- Holds a swinging wire in two positions, stops it in one, and keeps its end captive. One per rack, 3,000 a year.
- Datum: the wire's upright pivot axis, x outwards, y rearwards, z from the table.
- Steel wire: 2.5 diameter. Its lower arm lies at z 2.5 and turns up along the axis with a 4 mm bend radius. It ends in a head 4 wide, z 7.8 to 9.3.
- Positions, from x towards y: parked at 80°, shut at 125°. It travels between them the long way round, 315°, and arrives at shut with falling angle.
- Pocket in the wall: roof z 6.5, y −9 to 23, outer side x 4.5, open inwards. A 4.4 mm hole in the roof, on the axis, takes the wire's head and keeps it there. M3 thread in the roof at x −2.5, y 15.5.
- Loads: the arm springs upwards with about 5 N; shut, frames press it onto the stop with 0.41 N·m.
- One finger must release it, 10 N at most. No grease.

Steel wire has to slide here without grease, so I choose acetal, moulded as a flat block of 14.5 × 28 × 3.5 mm against the pocket's roof.

Its underside is at z 3. The seated arm reaches z 3.75, so each V notch holds it 0.75 mm deep, and the sloping flanks let a finger push it out.

A lug beside the shut notch stops the arm. It runs from 7.5 to 17.5 mm from the pivot; at its middle, 0.41 N·m gives 33 N. It ends 0.5 mm above the table.

The head enters through a 4.3 mm hole and slides into a 2.8 mm neck on the axis, which it cannot pass. A countersink below the neck clears the wire's bend.

One countersunk screw holds the block. Everything opens upwards or downwards, so the mould parts at the flat top and needs no side cores.

CAD program (CadQuery, mm):

```python
"""Detent. The retainer's lower arm rides on its underside and clicks into a notch at each end; a lug stops it when shut."""

from math import acos, degrees
import cadquery as cq

PLATE_T = 12
M3_CLEAR = 3.4
CSINK_D = 6.72
DRAFT = 1
WIRE_D = 2.5
ARM = 31
ARM_LOW = 2.5
PIVOT_X = PLATE_T / 2
GROOVE_DEPTH = 2
PARKED = degrees(acos((PLATE_T - PIVOT_X - GROOVE_DEPTH + WIRE_D / 2) / ARM))  # from +x: the wire's upright then lies on the floor of a groove in the wall's outer face
SHUT = 125  # from +x: 3 ahead of the seated frames, and so far past centre that they press it onto its stop
DETENT_W, DETENT_L, DETENT_T, DETENT_R = 14.5, 28, 3.5, 2
DETENT_SIDE, DETENT_FRONT, DETENT_Z = 4.5, -7, 3
DETENT_TOP = DETENT_Z + DETENT_T
NECK_D, NECK_CSINK, KEYHOLE_D, KEYHOLE_AT = 2.8, 8, 4.3, 4
LUG_W, LUG_L, LUG_H, LUG_AT = 2, 10, 2.5, 7.5
FIX_X, FIX_Y = -2.5, 15.5

outline = cq.Sketch().rect(DETENT_W, DETENT_L).vertices().fillet(DETENT_R)
detent = (
    cq.Workplane("XY", origin=(DETENT_SIDE - DETENT_W / 2, DETENT_FRONT + DETENT_L / 2, DETENT_TOP))
    .placeSketch(outline)
    .extrude(-DETENT_T, taper=DRAFT)
)

notch = (
    cq.Workplane("YZ", origin=(0, 0, ARM_LOW))
    .placeSketch(cq.Sketch().rect(WIRE_D, WIRE_D, angle=45).vertices().fillet(WIRE_D / 4))
    .extrude(ARM)
)
for angle in (PARKED, SHUT):
    detent = detent.cut(notch.rotate((0, 0, 0), (0, 0, 1), angle))

lug = (
    cq.Workplane("XY", origin=(0, 0, DETENT_TOP))
    .center(LUG_AT + LUG_L / 2, -(WIRE_D + LUG_W) / 2)
    .rect(LUG_L, LUG_W)
    .extrude(-DETENT_T - LUG_H)
    .edges("|Z")
    .fillet(LUG_W / 4)
)
detent = detent.union(lug.rotate((0, 0, 0), (0, 0, 1), SHUT))

# keyhole, through which the wire's head is put before fitting
keyhole = (
    cq.Workplane("XY")
    .moveTo(KEYHOLE_AT / 2, 0)
    .slot2D(KEYHOLE_AT + NECK_D, NECK_D)
    .extrude(DETENT_TOP)
    .union(cq.Workplane("XY").moveTo(KEYHOLE_AT, 0).circle(KEYHOLE_D / 2).extrude(DETENT_TOP))
)
detent = detent.cut(keyhole.rotate((0, 0, 0), (0, 0, 1), PARKED))

neck = cq.Solid.makeCone(NECK_CSINK / 2, 0, NECK_CSINK / 2, pnt=cq.Vector(0, 0, DETENT_Z))
detent = detent.cut(cq.Workplane(obj=neck))  # clears the wire's bend

detent = (
    detent.copyWorkplane(cq.Workplane("YX", origin=(FIX_X, FIX_Y, DETENT_Z)))
    .pushPoints([(0, 0)])
    .cskHole(M3_CLEAR, CSINK_D, 90)
)

result = detent
```
